Under each drone motor we need a housing for the speed controller, sealed against spray and able to shed its heat. Origin: where rotor axis and arm axis cross; x outward along the arm, z up.

- Below: a clamp saddle at z = 21, 58 wide, x = -50 to 48. Leads rise through its 24 mm hole at x = 22, then through a 2 mm rubber floor.
- Above: the motor's flat base at z = 40, with a 28 mm bearing bore. The lower bearing's outer ring must be held up at z = 46. A 16 mm washer and a screw head turn inside it, down to z = 41.
- Four M4 screws at (±25, ±25) clamp saddle, housing and motor, and carry 210 N of lift.
- Phase leads with 7 mm connectors come down 35.5 mm from the rotor axis, at -18, 0 and 18 degrees. Once they are through, a rubber bush 7.8 mm across is pushed up round each lead and seals it in a 7.5 mm hole.
- The controller is 73 x 38 x 14.4 mm, sockets facing outward at x = -4.
- The rotor, 103 mm across, turns from z = 48 up.

2,000 a year.

Heat and clamping both call for metal, so this is milled from 6061-T6 flat bar: fins and spigot from above, the room from below.

The room is open underneath, with a 3 mm roof. The controller is potted into the inboard end, where the side walls are 2.5 mm. The outer end stays free as a bay for the plugs. It is narrower, so solid metal stands round the four screws. A recess 1.6 mm deep along the bay's sides and outer end squeezes the 2 mm rubber floor by a fifth. Across the inboard end the controller's underside does this, with the potting that fills the 0.5 mm gap on each side of it, so both must lie level with the recess, at z = 22.6.

A hollow spigot, 27.95 mm outside, enters the bearing bore. It centres the motor and holds the bearing's outer ring at z = 46. Its 24 mm bore clears the turning washer.

Six fins, 4.25 mm thick and 12 mm high, stand inboard of the motor. Their ends slope at 45 degrees, which leaves about 1.1 mm to the rotor's lower edge. The phase holes are 7.5 mm, so the connectors pass.

CAD program (CadQuery, mm):

```python
"""Controller housing. Open below: the speed controller is potted in at one end, the other is a sealed bay for its plugs. The spigot centres the motor and holds the bearings up."""

import cadquery as cq

POD_W = 58
POD_FROM = -81
POD_TO = 46
POD_BOTTOM = 21
POD_TOP = 40
POD_ROOF = 3
FIN_TOP, FIN_TO, FIN_SLOPE, FIN_COUNT, FIN_GAP = 52, -49, 8, 6, 6.5
MOTOR_SCREWS = [(x, y) for x in (-25, 25) for y in (-25, 25)]
PHASE_R = 35.5
PHASE_ANGLE = 18
PHASE_HOLE = 7.5
BAY_HALF = 19.5
BAY_TO = 41.5
BAY_SEAL_FROM = -16
BAY_SEAL_LAND = 2.3
BAY_SEAL_SEAT = 1.6
BEARING_D = 28
BEARING_ZS = (46, 59)
CLEARANCE = {3: 3.4, 4: 4.5, 5: 5.5, 6: 6.6}


def both_halves(corners):
    """The corners of one half, and those of its mirror image across the first axis."""
    return [*corners, *((x, -y) for x, y in reversed(corners))]


def housing_room():
    half, wall = POD_W / 2, 2.5
    corners = [(POD_FROM + wall, half - wall), (-40, half - wall), (-32, BAY_HALF), (BAY_TO, BAY_HALF)]
    return (
        cq.Workplane("XY", origin=(0, 0, POD_BOTTOM))
        .polyline(both_halves(corners))
        .close()
        .extrude(POD_TOP - POD_ROOF - POD_BOTTOM)
        .edges("|Z")
        .fillet(5.5)
    )


def bay_seal_seat():
    land = BAY_SEAL_LAND
    return (
        cq.Workplane("XY", origin=(BAY_SEAL_FROM, 0, POD_BOTTOM))
        .box(BAY_TO + land - BAY_SEAL_FROM, 2 * (BAY_HALF + land), BAY_SEAL_SEAT, centered=(False, True, False))
        .edges("|Z and <X")
        .fillet(5.5)
        .edges("|Z and >X")
        .fillet(5.5 + land)
    )


half = POD_W / 2
pod = (
    cq.Workplane("XY", origin=(POD_FROM, 0, POD_BOTTOM))
    .box(POD_TO - POD_FROM, POD_W, POD_TOP - POD_BOTTOM, centered=(False, True, False))
    .edges("|Z")
    .fillet(4)
)

pitch = (POD_W + FIN_GAP) / FIN_COUNT
gaps = (
    cq.Workplane("XY", origin=((POD_FROM + FIN_TO) / 2, 0, POD_TOP))
    .rarray(1, pitch, 1, FIN_COUNT - 1)
    .rect(FIN_TO - POD_FROM, FIN_GAP)
    .extrude(FIN_TOP - POD_TOP)
)
fins = (
    cq.Workplane("XZ")
    .polyline([(POD_FROM + 4, POD_TOP), (FIN_TO, POD_TOP), (FIN_TO, FIN_TOP - FIN_SLOPE), (FIN_TO - FIN_SLOPE, FIN_TOP), (POD_FROM + 4, FIN_TOP)])
    .close()
    .extrude(half, both=True)
    .cut(gaps)
)

spigot = (
    cq.Workplane("XY", origin=(0, 0, POD_TOP))
    .circle((BEARING_D - 0.05) / 2)
    .circle((BEARING_D - 4) / 2)
    .extrude(BEARING_ZS[0] - POD_TOP)
)

housing = pod.union(fins).union(spigot).cut(housing_room()).cut(bay_seal_seat())
housing = (
    housing.copyWorkplane(cq.Workplane("XY", origin=(0, 0, POD_TOP)))
    .pushPoints(MOTOR_SCREWS)
    .hole(CLEARANCE[4], POD_TOP - POD_BOTTOM)
)
housing = (
    housing.copyWorkplane(cq.Workplane("XY", origin=(0, 0, POD_TOP)))
    .polarArray(PHASE_R, -PHASE_ANGLE, 2 * PHASE_ANGLE, 3)
    .hole(PHASE_HOLE, POD_ROOF)
)

result = housing
```
